A petrol engine hangs behind the wooden firewall of a small aircraft, and something must keep its heat and oil off the wood and off the ends of the plastic fuselage shells. The silencer reaches 350 °C and its nearest end is 55 mm away; the cylinders reach 160 °C. The fuselage ends in an oval 160 mm wide that reaches from 70 mm below the crankshaft's axis to 96 mm above it, with shells 1.4 mm thick. From the crankshaft's axis, four M5 engine mounts pass at 42 mm to each side, 52 mm below and 66 mm above. Two 16 mm loom grommets sit 55 mm out and 12 mm up, a 9 mm fuel grommet 18 mm left and 70 mm up, and two M3 bracket screws 10 mm out and 32 mm up. The mounts clamp the part and carry 110 N of thrust. Forty a year.

Nothing here needs depth, so the part is a flat sheet that the engine mounts clamp against the firewall. It needs no fasteners of its own.

I choose 1 mm 5052 aluminium. It reflects radiant heat, spreads hot spots and shrugs off oil and petrol. Stainless sheet of the same thickness would also do, but at about 170 g instead of 60 g, right at the tail-heavy end.

The outline stays 0.5 mm inside the fuselage's skin, which makes it about 159 x 165 mm. It therefore covers most of the 1.4 mm shell edges as well as the wood, and does not stand proud.

All the holes match the firewall's: 5.5 mm for the mounts, 16 and 9 mm for the grommets, 3.4 mm for the bracket. The thrust presses the sheet flat, so it sees no bending. Laser cutting makes outline and holes in one pass, and a 0.3 mm chamfer then takes the sharp edge off the rim, where hands reach around the engine. The program leaves the rim square, so the order for the sheet must ask for this chamfer.

The part in build123d (millimetres):

```python
"""Heat shield. The crankshaft's axis is at x = 0, z = 370, with z up; the sheet lies on the firewall at y = 0 and reaches to y = -1, toward the engine."""

import math
from build123d import *

PARTING_Z = 375
BELLY_Z = 265
STERN_Y = -160
NOSE_Y = 1000
BODY_ROWS = ((-190, 61, 312, 451, 0.56, 8), (STERN_Y, 80, 300, 466, 0.6, 20), (-120, 100, 285, 484, 0.66, 38), (-70, 115, 271, 500, 0.72, 57), (-24, 120.5, BELLY_Z, 511, 0.77, 65), (0, 122, BELLY_Z, 516, 0.79, 67),
             (100, 124, BELLY_Z, 530, 0.84, 68), (200, 124, BELLY_Z, 535, 0.84, 68), (400, 123, BELLY_Z, 536, 0.8, 68), (600, 122, BELLY_Z, 534, 0.76, 68),
             (830, 113, BELLY_Z, 504, 0.71, 66), (900, 101, 276, 477, 0.68, 50), (NOSE_Y, 70, 304, 433, 0.62, 25), (1030, 57, 316, 418, 0.6, 17))
SHIELD = 1
CRANK_Z = 370
ISOLATORS = [(x, z) for x in (-42, 42) for z in (-52, 66)]
BRACKET_SCREWS = ((-10, 402), (10, 402))
FUEL_HOLE, LOOM_HOLES = (-18, 440), ((-55, 382), (55, 382))  # in the firewall
FUEL_BUSH, LOOM_BUSH = (9, 5.4), (16, 13)  # hole and bore


def tan(degrees):
    return math.tan(math.radians(degrees))


def bezier(poles, t):
    while len(poles) > 1:
        poles = [tuple(u + (v - u) * t for u, v in zip(a, b)) for a, b in zip(poles, poles[1:])]
    return poles[0]


def between(rows, at):
    """The row at any station, on curves that pass through the given rows and never overshoot them."""
    rates = [[(v - u) / (b[0] - a[0]) for u, v in zip(a, b)] for a, b in zip(rows, rows[1:])]
    slopes = [rates[0], *([2 * p * q / (p + q) if p * q > 0 else 0 for p, q in zip(a, b)] for a, b in zip(rates, rates[1:])), rates[-1]]
    k = min(max(sum(row[0] <= at for row in rows) - 1, 0), len(rows) - 2)
    step = rows[k + 1][0] - rows[k][0]
    return bezier([rows[k], [v + s * step / 3 for v, s in zip(rows[k], slopes[k])], [v - s * step / 3 for v, s in zip(rows[k + 1], slopes[k + 1])], rows[k + 1]], (at - rows[k][0]) / step)


def quarter(row, top, mid=None):
    """Poles of the right upper or lower quarter of a section, from its widest line to its crown or belly."""
    _, half, z0, z1, full, *flat = row
    x, z = (0, z1) if top else (flat[0] if flat else 0, z0)
    lean, full = (tan(1.5), full if top else 0.6) if flat else (0, full)
    mid = PARTING_Z if flat else (z0 + z1) / 2
    return [(half, mid), (half - lean * abs(z - mid) * full, mid + (z - mid) * full), (x + (half - x) * full, z), (x, z)]


def inner_row(rows, y, wall):
    row, ahead = between(rows, y), between(rows, y + 0.1)
    half, z0, z1 = (row[k] + sign * wall * math.hypot(1, (ahead[k] - row[k]) / 0.1) for k, sign in ((1, -1), (2, 1), (3, -1)))
    return (y, half, z0, z1, *row[4:])


def ring(row):
    """A closed section across y."""
    edges = [Edge.make_bezier(*(Vector(side * x, row[0], z) for x, z in quarter(row, top))) for side, top in ((1, True), (-1, True), (-1, False), (1, False))]
    if len(row) > 5:
        edges.insert(3, Edge.make_line(edges[2] @ 1, edges[3] @ 1))
    return Wire(edges)


def body_outline(y, wall, narrower=0):
    """The fuselage's section on a sketch whose y points up."""
    _, half, *rest = inner_row(BODY_ROWS, y, wall)
    return Face(ring((0, half - narrower, *rest))).moved(Plane.XZ.location.inverse())


def firewall_holes():
    for spots, d in (([(x, CRANK_Z + z) for x, z in ISOLATORS], 5.5), (LOOM_HOLES, LOOM_BUSH[0]), ([FUEL_HOLE], FUEL_BUSH[0]), (BRACKET_SCREWS, 3.4)):
        with Locations(*spots):
            Circle(d / 2, mode=Mode.SUBTRACT)


with BuildPart() as shield:
    with BuildSketch(Plane.XZ):
        add(body_outline(STERN_Y, 0.5))
        firewall_holes()
    extrude(amount=SHIELD)

result = shield.part
```
